The loading door of a glove box's transfer chamber hangs on an upright at its outboard front edge. From that edge, the hinge axis lies 4 mm outboard and 1.5 mm forward, and two hinges centred 102 mm above and below mid-height are fixed to the outboard face by 3 mm rivets, 26 mm apart in height and 6 mm back; a 3 mm end pane in 7 mm rubber edging runs rearward, centred 5 mm inboard, the door's lip seal lands on the front face 13 to 20 mm inboard, and the clear doorway starts at 32 mm. The door weighs 0.8 kg and is 290 mm wide, corner pieces 280 mm apart push 16.7 mm square legs 22 mm into the post, crossing lips fill 12 mm at each end from 20 mm back or inboard, and 200 posts a year must suit left and right chambers.

A door of 8 N with its centre 149 mm from the axis pulls the upper hinge with 8 × 149 / 204 = 6 N. That is little, so a 20 mm square aluminium tube with 1.5 mm walls is ample for the rivets.

The four 3.1 mm holes lie 89 and 115 mm from mid-height. The outer ones end 1.4 mm short of the corner legs, so the rivets can form freely inside the tube. The pattern is symmetrical: turned end for end, the same post serves the other chamber.

Two 12 mm lips pointing rearward make a 7 mm groove for the end pane and its rubber. The section has a second pair pointing inboard. It ends at the 32 mm limit, so I leave it on and save a long milling cut. Both pairs are cut back 12 mm at each end.

I extrude the section in 6063-T6, then saw, mill, drill and anodise it.

CAD program (CadQuery, mm):

```python
"""Hinge post."""

import cadquery as cq

CORE, LIP, DOOR_T, EDGE_R = 20, 12, 12, 1.5
WALL, GROOVE = 1.5, 7
CH_H = 320
HINGE_PLACES, HINGE_PITCH, HINGE_RIVET = (-102, 102), 26, 3
RIVET_PLAY = 0.1

length = CH_H - 2 * CORE
lip_length = length - 2 * LIP  # the lips are notched away at both ends


def pairs(centres, pitch):
    return [c + side * pitch / 2 for c in centres for side in (-1, 1)]


tube = (
    cq.Workplane("XY")
    .box(CORE, CORE, length, centered=(False, False, True))
    .edges("|Z").edges("<X").edges("<Y")
    .fillet(EDGE_R)
)
bore = (
    cq.Workplane("XY")
    .box(CORE - 2 * WALL, CORE - 2 * WALL, length, centered=(False, False, True))
    .translate((WALL, WALL, 0))
)

# the die rounds their tips to R0.4
x_lips = (
    cq.Workplane("XY")
    .pushPoints([(CORE, 0), (CORE, WALL + GROOVE)])
    .rect(LIP, WALL, centered=False)
    .extrude(lip_length / 2, both=True)
)
y_lips = (
    cq.Workplane("XY")
    .pushPoints([(0, CORE), (WALL + GROOVE, CORE)])
    .rect(WALL, LIP, centered=False)
    .extrude(lip_length / 2, both=True)
)

holes = (
    cq.Workplane("YZ")
    .pushPoints([(DOOR_T / 2, z) for z in pairs(HINGE_PLACES, HINGE_PITCH)])
    .circle((HINGE_RIVET + RIVET_PLAY) / 2)
    .extrude(2 * WALL)
)

result = tube.cut(bore).union(x_lips).union(y_lips).cut(holes)
```
